- Fixes a brass hose port to the cabinet, so that the port neither turns when a pipe fitting is tightened in it nor gives way when a user pushes a hose home with 50 N.
- Port: a 26.0 mm round nose that ends at a 28 mm shoulder. The flange sits against the shoulder and is joined to the nose for good.
- Two of the three sit behind a 1.5 mm steel panel with a 27 mm hole. M4 × 6 screws come through the panel from outside.
- The third sits on the outer face of a 3 mm steel bracket with a 29 mm hole. M4 × 8 screws with 0.5 mm washers come from inside. A panel lies 5.5 mm from the bracket's face.
- Screws: four, on a 30 mm square about the port's axis.
- Beside two of the ports, a folded edge is 26 mm from the axis.
- Room air, with an occasional splash of coolant. 6,000 a year.

A round nut could slip under a wrench, so torque goes into four screws on a square. They lie 21.2 mm from the axis, and each 10 N·m on the fitting puts 10,000 / (4 × 21.2) = 118 N on a screw.

The plate is 40 mm square and 4 mm thick. That gives M4 more than five turns, so the screws need no nuts behind the panel, and still fits the 5.5 mm beside the bracket. Outside each hole 3 mm of metal remains.

The 26.1 mm bore leaves 0.05 mm all round the nose, a gap that silver braze fills by itself. The joint has π × 26 × 4 = 327 mm², so a 50 N push means 0.15 MPa.

Both faces are flat and alike, so one part serves all three places, with the panel on one side or the bracket on the other.

C260 is a sheet brass that brazes well to the brass port. The blank is laser-cut, then drilled and tapped in a jig, and tumbled.

The part in FreeCAD (millimetres):

```python
"""Port flange. Brazed on the port's nose"""

import FreeCAD as App
import Part
from FreeCAD import Vector

PORT_NOSE = (26, 8.5)
FLANGE, FLANGE_T, FLANGE_PITCH = 40, 4, 30
BRAZE_GAP = 0.1


def grid(middle, pitch):
    return [(middle[0] + i * pitch[0] / 2, middle[1] + j * pitch[1] / 2) for i in (-1, 1) for j in (-1, 1)]


def rounds(points, d, depth):
    """Round bosses or holes from a plane."""
    return [Part.makeCylinder(d / 2, depth, Vector(x, y, 0)) for x, y in points]


def pad(at, size, depth, radius):
    """A rectangular pad or window from a plane."""
    block = Part.makeBox(size[0], size[1], depth, Vector(at[0] - size[0] / 2, at[1] - size[1] / 2, 0))
    corners = [e for e in block.Edges if abs(e.CenterOfMass.z - depth / 2) < 1e-6]
    return block.makeFillet(radius, corners)


def flange_blank():
    flange = pad((0, 0), (FLANGE, FLANGE), FLANGE_T, radius=4)
    return flange.cut(rounds([(0, 0)], PORT_NOSE[0] + BRAZE_GAP, FLANGE_T))


blank = flange_blank()
flange = blank.cut(rounds(grid((0, 0), (FLANGE_PITCH, FLANGE_PITCH)), 4, FLANGE_T))

result = flange
Part.show(result)
```
